The electronics of a small drone sit under a thin plastic dome that is taken off often. Three blocks in the rim of the hub hold it. Sizes count from the hub axis and from mid-height between the rings.

- The block sits between two flat rings 10 mm apart, with inner radius 73 and outer radius 88.5.
- Two M3 bolts clamp rings and block together, at radius 81 measured along the block's middle line and 7.6 mm to each side of it.
- The dome's wall is round there, with an inner radius of 89.8 at mid-height, and leans in by 3° upward.
- One M3 x 8 screw comes in radially through the 1 mm wall, 0.5 mm above mid-height.
- People will lift the craft by its dome: 16 N on each block.
- Outdoor use, 0 to 35 °C; 900 blocks a year.

Loads are small, but the thread is used often and the block must fill the gap between the rings exactly. I mill it from acetal sheet, which is light and taps cleanly. It is 10 mm high, like the gap.

The outer face lies at 89.5, 1 mm beyond the rings, so the dome is drawn against the block and not against the rings' edges. That face is only 8 mm wide before its corners are rounded. A full 22 mm face would put its corners at radius 90.2, outside the dome's inner wall, so both flanks slope back.

The M3 thread runs right through, 13.5 mm, between the two bolt holes, and the screw engages about 6.5 mm of it. At 16 N the pressure on the screw averages 0.8 MPa. The dome pulls about 0.8 mm outside the face, so the pressure peaks near 4 MPa at the thread's mouth, still far below acetal's yield at about 60 MPa. The 22 mm width leaves 1.8 mm of material outside each bolt hole.

CAD program (build123d, mm):

```python
"""Dome block."""

from build123d import *

M3 = 3
M3_CLEAR = 3.2
ARM = 10
ARM_TOP = ARM / 2
RING_BOLTS = 81
RING_BOLT_SPAN = 15.2
BLOCK_WIDTH = 22
BLOCK_INSIDE = 76
BLOCK_FACE = 89.5
BLOCK_NOSE = 8
DOME_SCREW_HEIGHT = 0.5


def flat(place):
    return place.position.X, place.position.Y


def bolt_pairs(angles):
    return [flat(Rot(0, 0, a) * Pos(RING_BOLTS, s * RING_BOLT_SPAN / 2)) for a in angles for s in (-1, 1)]


def through(points, diameter):
    with Locations(*points):
        Hole(diameter / 2)


with BuildPart() as block:
    with BuildSketch() as outline:
        half, shoulder = BLOCK_WIDTH / 2, RING_BOLTS + 4
        Polygon((BLOCK_INSIDE, -half), (shoulder, -half), (BLOCK_FACE, -BLOCK_NOSE / 2), (BLOCK_FACE, BLOCK_NOSE / 2),
                (shoulder, half), (BLOCK_INSIDE, half), align=None)
        fillet(outline.vertices(), 2)
    extrude(amount=ARM_TOP, both=True)
    through(bolt_pairs([0]), M3_CLEAR)
    with Locations(Plane.YZ.offset(BLOCK_FACE) * Pos(0, DOME_SCREW_HEIGHT)):
        Hole(M3 / 2)

result = block.part
```
